A small glass door, 1.5 N in weight, hangs on two bent wire pins, and this part is what they turn in. The pins are 2.5 mm thick and enter from above and below on one upright axis, 12 to 13 mm deep. Outside, each turns into a horizontal arm with a centreline bend radius of 2.5 mm. The arms' axes are 168.5 mm apart. The upper pin should carry the door. Only 0.5 mm is free above the door, so it may not lift further than that. The part is soldered to the end face of a brass wall frame; the door's edge swings close by, which limits it to 4 mm across. With the open door pushed against its stop, each pin presses sideways with up to 140 N. Used indoors. One per box, 20,000 a year.

One long tube, rather than two short ones, keeps both pins on one line without a fixture. It is drawn brass, which solders to the brass frame, sawn to length, coned at both mouths, deburred and polished. The bore is 2.6, giving the 2.5 pins 0.1 of play on the diameter. The outside is 3.5, within the 4 allowed, and leaves a wall of 0.45, or 0.15 at the mouths' edges.

The length does two jobs. The tube is 165.0, so its upper mouth catches the upper pin's bend, and the door rests there; its lower mouth stops the lower bend when the door is lifted. Between the starts of the bends there is 168.5 - 2 x 2.5 = 163.5 mm. A plain tube with a bore of 2.7, 163.9 long, would let the door rise too far. The inside of each bend has a radius of 2.5 - 1.25 = 1.25 mm, and with the pins pushed across 0.2 of play each bend would enter a plain mouth by √(1.25² - 1.05²) = 0.68 mm. That would leave 163.5 + 2 x 0.68 - 163.9 = 0.96 mm of float, 0.46 more than the gap above the door. A longer plain tube is no cure: to hold the float to 0.5 it would have to be 163.5 + 2 x 0.68 - 0.5 = 164.4, and at the stop the pins are pressed toward the door, as their arms run, where the bends barely enter the mouths and would wedge in them. With the 2.6 bore a plain tube would still have to be 164.0, and would wedge too.

So each mouth is coned, from the bore out to 3.2 over a depth of 1 mm. Its edge then meets the bend further out, where the bend is less steep and the play shifts the door less up and down. The edge lies 2.5 - 1.6 = 0.9 mm from the bend's centre, give or take 0.05 of play, so each bend enters by √(1.25² - 0.85²) = 0.92 mm at most and √(1.25² - 0.95²) = 0.81 at least. The float is then at most 163.5 + 2 x 0.92 - 165.0 = 0.34 mm, within the 0.5 above the door. At the stop the bends leave room for 163.5 + 2 x 0.81 = 165.12, so the pins press on the bore and don't wedge in the mouths. The length is held to ±0.1, which keeps both if the arms are exactly 168.5 apart and the mouths' inner edges unbroken: the shortest tube has 0.44 of float, and the longest still has 0.02 to spare at the stop. Soldered pins won't keep to 0.02, so the lower one is set by the tube: with the upper bend resting on its mouth and both pins pressed toward the door, the lower pin is soldered to the door with its bend 0.1 below the point where it meets its mouth. That leaves 0.1 to spare at the stop and 0.1 + 2 x (0.92 - 0.81) = 0.32 of float at most, whatever the tube's exact length. The ends are sawn square, as the upper one is a bearing.

The model, in OpenSCAD:

```openscad
// Hinge tube.

$fn = 96;

WIDTH = 145;
HEIGHT = 172;
LAP = 0.5;  // each frame is set in so far that its rounded edge meets its neighbour's
INSIDE_W = WIDTH - 2 * LAP;
DOOR_GAP = 0.5;  // over the door, set with a shim before the pins are soldered
DOOR = [INSIDE_W, INSIDE_W, HEIGHT - DOOR_GAP];
TUBE_D = 3.5;
PIN_D = 2.5;
PIN_R = 2.5;
PIN_PLAY = 0.1;
MOUTH_D = 3.2;  // the mouths are coned, so that their edges meet the pins' bends further out
MOUTH_L = 1;
END_FLOAT = 0.2;  // with the pins in the middle of the bore; 0.34 with them pushed across their play
PIN_EDGE = 1.5;
PIN_SPAN = DOOR[2] - 2 * PIN_EDGE;
TUBE_L = PIN_SPAN - 2 * PIN_R + 1.7 - END_FLOAT;  // the upper pin's bend bears on its mouth
outside = TUBE_D;
wire = PIN_D;
length = TUBE_L;
bore = wire + PIN_PLAY;

// Half the tube's section, turned about its axis
rotate_extrude()
    polygon([
        [MOUTH_D / 2, length / 2],
        [outside / 2, length / 2],
        [outside / 2, -length / 2],
        [MOUTH_D / 2, -length / 2],
        [bore / 2, MOUTH_L - length / 2],
        [bore / 2, length / 2 - MOUTH_L],
    ]);
```
